- Closes the gearbox of a floor roller and steadies two of its gears.
- Datum: the case's open rim, at the output axis; y rearward, z up, depth into the case.
- Rim: arcs of 14.2, 19.9 and 15.4 mm radius round the output (0, 0), idler (−8.7, 13.4) and motor (−20.5, 31.5), joined by tangents.
- Screw posts, 5.6 mm across at the rim, for 2.2 mm screws: (−26.5, −4.7), (26.5, −4.7), (−1.4, 35.9).
- Idler: 34.7 mm across, outer face 0.8 mm deep. Its fixed 3 mm pin sticks out 1.2 mm past the rim and loads its outer end with up to 10 N.
- Output gear: hub 8 mm across, face 4.8 mm deep. It must not slide out of its bush.
- Outside, a fixed edge stands 3.6 mm from the rim.
- Hair and dust all round; 100,000 a year.

The edge outside leaves 3.6 mm, and screw heads need nearly 2 of them, so the plate is 1.6 mm thick. It is a flat two-plate moulding in ABS that follows the rim, with ears over the three posts.

That is too thin to hold the idler's pin, so a 6 mm boss thickens it to 3 mm there. The pin presses into a blind 2.97 mm hole over 1.8 mm: 10 N on 3 x 1.8 mm is 1.9 MPa, little for ABS. The boss stands 0.6 mm into the case and leaves the idler 0.2 mm of play on that side.

The output gear is harder to reach, because the idler's wheel passes in front of its axis. A 3.4 mm peg goes past the wheel's rim, 1.6 mm clear, and ends 0.2 mm short of the outer millimetre of the hub.

The model, in OpenSCAD:

```openscad
// Gearbox cover. The brief's datum, the case's rim at the output axis, lies here at (-85.8, 0, 19.2); depth into the case runs toward +x.

$fn = 96;
eps = 0.01;

DRAFT = 0.55;
WALL = 2;
CLEAR = 2.5;  // 2.2 thread-forming screws
ROLLER_Y = 0;
ROLLER_Z = 19.2;
HOOD_X = -71;
FLOAT_Z = 14.5;
ROLLER_STAGES = [[0.8, 12, 42], [0.8, 12, 28]];  // 8.2 to 1
ROLLER_SLANT = 123;

function spacing(stage) = stage[0] * (stage[1] + stage[2]) / 2;

ROLLER_SHAFTS = [0, spacing(ROLLER_STAGES[1]), spacing(ROLLER_STAGES[1]) + spacing(ROLLER_STAGES[0])];
ROLLER_AXES = [for (d = ROLLER_SHAFTS) [ROLLER_Y + d * cos(ROLLER_SLANT), ROLLER_Z + d * sin(ROLLER_SLANT)]];
GEARBOX_X = HOOD_X - WALL;
GEARBOX_H = 12.8;
GEARBOX_SCREWS = [[ROLLER_Y - 26.5, FLOAT_Z], [ROLLER_Y + 26.5, FLOAT_Z]];
GEARBOX_TOP_SCREW = ROLLER_AXES[2] + [19.1, 4.4];

out = ROLLER_AXES[0];
middle = ROLLER_AXES[1];
motor = ROLLER_AXES[2];

module discs(d, points = [[0, 0]]) {
    for (p = points) translate(p) circle(d = d);
}

// Two circles and the tangents between them.
module link(a, ra, b, rb) {
    hull() {
        translate(a) circle(ra);
        translate(b) circle(rb);
    }
}

// The sketch, drawn in y and z, extruded along x between start and end.
module slab(start, end) {
    translate([min(start, end), 0, 0])
        rotate([90, 0, 90])
            linear_extrude(abs(end - start)) children();
}

// A round pin toward +x, narrowing by the draft and rooted in the plate.
module boss(d, at, start, end) {
    translate([start - eps, at[0], at[1]])
        rotate([0, 90, 0])
            cylinder(
                h = end - start + eps,
                r1 = d / 2 + eps * tan(DRAFT),
                r2 = d / 2 - (end - start) * tan(DRAFT)
            );
}

module gearbox_plan(less = 0) {
    link(out, 14.3 - less, middle, 20 - less, $fn = 192);
    link(middle, 20 - less, motor, 15.5 - less, $fn = 192);
}

module gearbox_ears() {
    link(GEARBOX_SCREWS[0], 2.9, [ROLLER_Y - 19, 23], 2.9);
    link(GEARBOX_SCREWS[1], 2.9, [ROLLER_Y + 12.5, ROLLER_Z], 1.4);
    discs(5.8, [GEARBOX_TOP_SCREW]);
}

module gearbox_cover() {
    x = GEARBOX_X - GEARBOX_H;
    difference() {
        union() {
            slab(x, x - 1.6) {
                gearbox_plan(0.1);
                gearbox_ears();
            }
            slab(x + 0.6, x - 2.4) discs(6, [middle]);
            boss(3.4, out + [3, -3.6], x, GEARBOX_X - 8.2);  // keeps the output gear in its bush
        }
        slab(x + 0.6 + eps, x - 1.3) discs(2.97, [middle]);
        slab(x + eps, x - 1.6 - eps) discs(CLEAR, concat(GEARBOX_SCREWS, [GEARBOX_TOP_SCREW]));
    }
}

gearbox_cover();
```
